- Needed: 1,500 covers a year for the motor side of a welding robot's elbow.
- Keeps spatter and dust off a motor, plugs and wiring; takes knocks but no working load.
- Datum: elbow axis at the cover's own joint face; x forward, z up, depth outward.
- The casing has M4 threads at (x, z) = (73, −57), (−128, 19), (−30, 169), (40, 169). Foam 3 mm thick lies between, with 2 mm hard stops at the screws.
- The rim to seal on spans x = −150 to 89 and z = −89 to 176, with an 89 mm radius about the axis below and 22 to 30 mm at the rear corners. Above z = −2 it ends at x = 84, and its front 8 mm is the edge of a motor plate, flush with the casing.
- Motor, centred at (−44, 37): 88 mm diameter to 33 mm deep with its screw heads, 76 mm to 74 mm deep, 49 mm to 83 mm deep.
- Wiring reaches 60 mm deep near (38, 62), and plugs 40 mm deep near (−58, 130). The motor's own sockets stand out from its side, 64 mm deep at (−15, 70) and 78 mm deep at (−26, 58).
- Air outside reaches 40 °C. The motor's metal end runs at about 110 °C behind its own plastic cap.
- Removed for service with a hand key.

A deep, light shell with no working load suits moulded ABS. The colour goes through, so scratches need no paint. At 1,500 a year a simple two-part mould is reasonable.

The shell is 92 mm deep with a 3.5 mm wall. That leaves 88.5 mm inside, 5.5 mm beyond the motor's end. The sides lean inward and roll into a flat crown, so the piece releases from the mould and has no sharp shoulder to catch a blow.

A 4 mm flange follows the casing's rim and widens into lobes at the two lower screws. A 1.8 mm fillet joins it to the shell. Four 4.5 mm holes take the M4 screws, and the hard stops keep them from crushing the foam or bowing the flange.

The hot motor does not touch the shell. The trapped air's temperature still has to be tested against ABS.

The part in build123d (millimetres):

```python
"""Elbow cover. The elbow axis is the y axis; the joint face lies at y = -86, and depth runs from there toward -y."""

import math
from typing import NamedTuple
from build123d import *

STOCK = 3  # on machined faces of castings
LEAD_IN = 0.5
PITCH = {3: 0.5, 4: 0.7, 5: 0.8, 6: 1, 8: 1.25, 10: 1.5, 12: 1.75, 16: 2, 20: 1.5, 25: 1.5, 32: 1.5}
CLEAR = {3: 3.4, 4: 4.5, 5: 5.5, 6: 6.6, 8: 9, 10: 11, 12: 13.5, 16: 18}  # ISO 273 medium, except M16, which is 17.5 there
ELBOW_REAR = -150
ELBOW_FRONT = 76
ELBOW_TOP = 176
ELBOW_RIM = -86
ELBOW_CROWN = -178
J4_PLATE = 8
COVER_WALL, COVER_ROOT = 3.5, 1.8  # wall, and its fillet to the flange
WAYS = {"+X": (1, 0, 0), "-X": (-1, 0, 0), "+Y": (0, 1, 0), "-Y": (0, -1, 0), "+Z": (0, 0, 1), "-Z": (0, 0, -1)}
DOWN = (Align.CENTER, Align.CENTER, Align.MAX)
CUT = Mode.SUBTRACT


def polar(r, angle, at=(0, 0)):
    return at[0] + r * math.cos(math.radians(angle)), at[1] + r * math.sin(math.radians(angle))


def point(way, level, at=(0, 0)):
    """A point of the face square to an axis; `at` holds the other two coordinates in their order."""
    k = "XYZ".index(way[-1])
    return (*at[:k], level, *at[k:2])


def spot(way, level, at=(0, 0), turn=0):
    """A place on that face, with z out of it and x at an angle within it."""
    return Location(Plane(point(way, level, at), x_dir=point(way, 0, polar(1, turn)), z_dir=WAYS[way]))


def rounded(corners):
    """The outline of a polygon with a radius at each corner."""
    corners = [(*c, 0)[:3] for c in corners]
    if sum(a[0] * b[1] - a[1] * b[0] for a, b in zip(corners, corners[1:] + corners[:1])) < 0:
        corners.reverse()
    circles = []
    for a, (x, y, r), b in zip(corners[-1:] + corners, corners, corners[1:] + corners[:1]):
        heading = math.degrees(math.atan2(y - a[1], x - a[0]))
        turn = (math.degrees(math.atan2(b[1] - y, b[0] - x)) - heading + 180) % 360 - 180
        r = math.copysign(r, turn)
        circles.append((*polar(r / math.cos(math.radians(turn / 2)), heading + 90 + turn / 2, (x, y)), r))
    return circles


def rect(x0, x1, y0, y1, r=0):
    return rounded([(x0, y0, r), (x1, y0, r), (x1, y1, r), (x0, y1, r)])


def disc(d, at=(0, 0)):
    return [(*at, d / 2)]


def corners_of(outline):
    """Each circle with the angle of the outward normal where the band meets it, and the angle that the band turns there."""
    normals = [math.degrees(math.atan2(b[1] - a[1], b[0] - a[0]) - math.acos((a[2] - b[2]) / math.dist(a[:2], b[:2]))) for a, b in zip(outline, outline[1:] + outline[:1])]
    return [(*c, on, (off - on) % 360 if c[2] > 0 else (off - on + 180) % 360 - 180) for c, on, off in zip(outline, normals[-1:] + normals, normals)]


def grown(outline, by, least=1):
    if len(outline) == 1:
        return [(*outline[0][:2], outline[0][2] + by)]
    circles = []
    for x, y, r, on, turn in corners_of(outline):
        new = max(r + by, min(least, r)) if r > 0 else min(r + by, -least) if r < 0 else 0
        circles.append((*polar((r + by - new) / max(math.cos(math.radians(turn / 2)), 0.1), on + turn / 2, (x, y)), new))
    return circles


def sketch(axis, level, outline):
    plane = {"X": Plane.YZ.offset(level), "Y": Plane.XZ.offset(-level), "Z": Plane.XY.offset(level)}[axis[-1]]
    with BuildSketch(plane) as drawn:
        if len(outline) == 1:
            with Locations(outline[0][:2]):
                Circle(outline[0][2])
        else:
            arcs = [[polar(r, on + turn * f, (x, y)) for f in (0, 0.5, 1)] for x, y, r, on, turn in corners_of(outline)]
            with BuildLine():
                for arc, following in zip(arcs, arcs[1:] + arcs[:1]):
                    if math.dist(arc[0], arc[1]) > 1e-4:
                        ThreePointArc(*arc)
                    if math.dist(arc[2], following[0]) > 1e-4:
                        Line(arc[2], following[0])
            make_face()
    return drawn.sketch


def slab(axis, outline, start, end, draft=0, edge=0, mode=Mode.ADD):
    """Extrudes an outline between two levels of an axis; it narrows by the draft, and its far edge may be rounded."""
    with BuildPart() as piece:
        if draft:
            loft([sketch(axis, start, outline), sketch(axis, end, grown(outline, -abs(end - start) * math.tan(math.radians(draft))))], ruled=True)
        else:
            extrude(sketch(axis, start, outline), amount=abs(end - start), dir=point(axis, math.copysign(1, end - start)))
        if edge:
            fillet(piece.faces().sort_by(Axis((0, 0, 0), point(axis, end - start)))[-1].edges(), edge)
    add(piece.part, mode=mode)


def dome(axis, rim, brim, crown, levels, wall=0, mode=Mode.ADD):
    """A drafted wall from rim to brim that rolls over into a flat crown. With a wall: the room inside it."""
    way = math.copysign(1, levels[2] - levels[0])
    rim, brim, crown = (grown(o, -w, 2) for o, w in ((rim, wall), (brim, wall), (crown, wall / 3)))
    height = levels[2] - way * wall - levels[1]
    with BuildPart() as piece:
        loft([sketch(axis, levels[0] - way * bool(wall), rim), sketch(axis, levels[1], brim)], ruled=True)
        quarter = [polar(1, angle) for angle in range(0, 76, 15)]
        loft([sketch(axis, levels[1] + height * s / quarter[-1][1], [[u + (v - u) * (1 - c) / (1 - quarter[-1][0]) for u, v in zip(a, b)] for a, b in zip(brim, crown)]) for c, s in quarter])
    add(piece.part, mode=mode)


def flanged(shell, outline, rim, thick, root):
    """Gives a cover that stands toward -y a drafted flange, with a fillet at its root."""
    wide = disc(4 * shell.bounding_box().diagonal, outline[0][:2])
    with BuildPart() as waste:
        slab("Y", grown(wide, 1), rim, rim - thick - root)
        slab("Y", outline, rim, rim - thick - root, 3, mode=CUT)
    with BuildPart() as cover:
        add(shell)
        slab("Y", wide, rim, rim - thick)
        fillet(cover.faces().filter_by(Plane.XZ).sort_by(Axis.Y)[-2].inner_wires()[0].edges(), root)
        add(waste.part, mode=CUT)
    return cover.part


def spun(corners, mode=Mode.ADD):
    """Revolves a half section (r, z, corner radius) about z."""
    with BuildPart() as piece:
        revolve(sketch("Y", 0, rounded(corners)), Axis.Z)
    add(piece.part, mode=mode)


class Facing(NamedTuple):
    """An open face, milled flat over (x0, x1, y0, y1)."""
    name: str
    way: str
    level: float
    area: tuple
    stock: float = STOCK + 1


class Pocket(NamedTuple):
    name: str
    way: str
    level: float
    outline: list
    depth: float


class Bore(NamedTuple):
    """A round seat. cored: the diameter that is free before; fit: finished to H7, with a lead-in."""
    name: str
    way: str
    level: float
    at: tuple
    d: float
    depth: float
    cored: float = 0
    fit: bool = False


class Drill(NamedTuple):
    """kind: drill, tap, ream, mark (pointed bottom) or sink (flat bottom). frame: where a slanted face lies."""
    name: str
    way: str
    level: float
    points: list
    d: float
    depth: float
    kind: str = "drill"
    frame: Location = Location()


def machine(features):
    """Cuts a list of features from the part that is being built."""
    for f in features:
        outward = int(f.way[0] + "1")
        if isinstance(f, Facing):
            slab(f.way, rect(*f.area), f.level, f.level + outward * f.stock, mode=CUT)
        elif isinstance(f, Pocket):
            slab(f.way, f.outline, f.level, f.level - outward * f.depth, mode=CUT)
        elif isinstance(f, Bore):
            r = f.d / 2
            with Locations(spot(f.way, f.level, f.at)):
                spun([(0, 0), (0, -f.depth), (r, -f.depth), *([(r, -LEAD_IN), (r + LEAD_IN, 0)] if f.fit else [(r, 0)])], CUT)
        else:
            with Locations(*[f.frame * spot(f.way, f.level + outward * 0.5, p) for p in f.points]):
                if f.kind == "tap":
                    r, core, end = f.d / 2, (f.d - PITCH[f.d]) / 2, -f.depth - 0.5
                    spun([(0, 0), (0, end - 2 * PITCH[f.d]), (core, end - 2 * PITCH[f.d]), (core, end), (r, end), (r, 0)], CUT)
                elif f.kind == "mark":
                    spun([(0, 0), (0, -f.depth - 0.5 - 0.3 * f.d), (f.d / 2, -f.depth - 0.5), (f.d / 2, 0)], CUT)
                else:
                    Cylinder(f.d / 2, f.depth + 0.5, align=DOWN, mode=CUT)


J4_BACK = ELBOW_FRONT + J4_PLATE
ELBOW_COVER_SCREWS = [polar(93, -38), (-128, 19), (-30, 169), (40, 169)]
ELBOW_FLANGE = [(-2.5, -2, 87), (61.5, -71.5, -6), (*ELBOW_COVER_SCREWS[0], 7), (84, -41, -6), (-2.5, -2, 87), (J4_BACK - 5.5, ELBOW_TOP - 6, 6), (-70, ELBOW_TOP - 12, 12),
                (ELBOW_REAR + 22, 143, 23), (ELBOW_REAR + 30, 66, 31), (-140, 33, -6), (*ELBOW_COVER_SCREWS[1], 7), (-119, 4, -6)]


def elbow_cover_body(wall=0):
    rim = [(0, -2, 84), (72, 40, 12), (76, 155, 8), (ELBOW_REAR + 22, 141, 22), (ELBOW_REAR + 30, 68, 30)]
    brim = [(2, -13, 60), (70, 48, 12), (74, 137, 8), (-121, 125, 20), (-119, 56, 22)]
    crown = [(4, 6, 50), (68, 52, 8), (71, 133, 5), (-118, 124, 14), (-117, 60, 15)]
    with BuildPart() as cover:
        dome("Y", rim, brim, crown, (ELBOW_RIM, ELBOW_CROWN + 20, ELBOW_CROWN), wall)
    return cover.part if wall else flanged(cover.part, ELBOW_FLANGE, ELBOW_RIM, 4, COVER_ROOT)


ELBOW_COVER_CUTS = [Drill("screws", "+Y", ELBOW_RIM, ELBOW_COVER_SCREWS, CLEAR[4], 4)]
blank = elbow_cover_body()
features = ELBOW_COVER_CUTS
core = elbow_cover_body(COVER_WALL)

with BuildPart() as piece:
    add(blank)
    if core:
        add(core, mode=CUT)
    machine(features)

result = piece.part
```
